Inside a welding robot's elbow, a toothed belt at the back must drive a hollow reducer at the front, and cables pass through the middle of both. This part joins pulley and reducer. Distances run back from the reducer's input face.

- Reducer input: 88 mm flange, a 62 mm spigot 3 mm long, and six M4 threads on a 78 mm circle.
- Ball bearing 65 × 85 × 10 mm, in a plain 85 mm bore through the wall from 92 to 111 mm. The bore has no shoulder, so this part places the bearing.
- Pulley: 64 mm bore, 3 mm keyway, from 112 to 138.5 mm, slid on from behind.
- A 54 mm guide sleeve passes right through and turns separately.
- A lid lies at 146 mm.
- About 2 N m at up to 2,500 rpm, often reversing.
- 300 a year.

It has to be a tube: a 56 mm bore clears the guide sleeve by 1 mm all round. Torque is small, but the part starts and stops all day at up to 2,500 rpm, so I want little inertia. Aluminium 7075-T6 has about a third of steel's and is strong enough for thin walls. It is turned from tube.

The diameters step down toward the back, so that bearing and pulley slide on from there. The body is 69 mm and ends in a shoulder at 100 mm, which places the bearing on its 65 mm journal. Behind it the pulley seat is 63.96 mm. The keyseat, 16 mm long and 1.8 mm deep, leaves 2.2 mm of wall, the thinnest place.

At the front an 88 mm flange, 6 mm thick, has a 62 mm recess that centres it on the reducer. The 69 mm body still leaves 1 mm beside the M4 heads. The shaft ends at 141 mm, 5 mm short of the lid.

CAD program (CadQuery, mm):

```python
"""J4 drive shaft."""

import cadquery as cq

LEAD_IN = 0.5
PILOT_PLAY = 0.04  # comes off every spigot
J4_GEARING_BORE = 56  # hollow strain wave, size 32
BELT_FLOOR = -39
J4_RACE = (65, 85, 10)  # bearing 6813
J4_INPUT_END, J4_SHAFT_END = -150, -9
J4_SHAFT_D, J4_SHAFT_FLANGE, J4_SHAFT_SHOULDER, J4_PULLEY_BORE, J4_SPIGOT, J4_SPIGOT_DEPTH = J4_RACE[0], 88, 69, 64, 62, 4
BOLT_PCD, BOLT_COUNT, BOLT_CLEARANCE, BOLT_GRIP = 78, 6, 4.5, 6

C = LEAD_IN
J4_SHAFT_LENGTH = J4_SHAFT_END - J4_INPUT_END
J4_JOURNAL = BELT_FLOOR - 1 - J4_RACE[2] - J4_INPUT_END
# (diameter, height), from the spigot's seat round the outside to the far end of the bore
J4_SHAFT_PROFILE = [
    (J4_GEARING_BORE, J4_SPIGOT_DEPTH),
    (J4_SPIGOT, J4_SPIGOT_DEPTH),
    (J4_SPIGOT, C),
    (J4_SPIGOT + 2 * C, 0),
    (J4_SHAFT_FLANGE, 0),
    (J4_SHAFT_FLANGE, BOLT_GRIP),
    (J4_SHAFT_SHOULDER, BOLT_GRIP),
    (J4_SHAFT_SHOULDER, J4_JOURNAL),
    (J4_SHAFT_D, J4_JOURNAL),
    (J4_SHAFT_D, J4_JOURNAL + 10),
    (J4_PULLEY_BORE - PILOT_PLAY, J4_JOURNAL + 11),
    (J4_PULLEY_BORE - PILOT_PLAY, J4_SHAFT_LENGTH - C),
    (J4_PULLEY_BORE - 2 * C, J4_SHAFT_LENGTH),
    (J4_GEARING_BORE, J4_SHAFT_LENGTH),
]
J4_PULLEY_Y = BELT_FLOOR + 1
J4_KEYSEAT = (J4_PULLEY_Y - J4_INPUT_END + 15, 16, 3, 1.8)  # middle, length, width, depth

shaft = (
    cq.Workplane("XZ")
    .polyline([(d / 2, z) for d, z in J4_SHAFT_PROFILE])
    .close()
    .revolve(360, (0, 0), (0, 1))
)

bolt_holes = (
    cq.Workplane("XY")
    .polarArray(BOLT_PCD / 2, 0, 360, BOLT_COUNT)
    .circle(BOLT_CLEARANCE / 2)
    .extrude(BOLT_GRIP)
)

middle, length, width, depth = J4_KEYSEAT
keyseat = (
    cq.Workplane("YZ", origin=(J4_PULLEY_BORE / 2 - depth, 0, middle))
    .slot2D(length, width, 90)
    .extrude(depth + 1)
)

result = shaft.cut(bolt_holes).cut(keyseat)
```
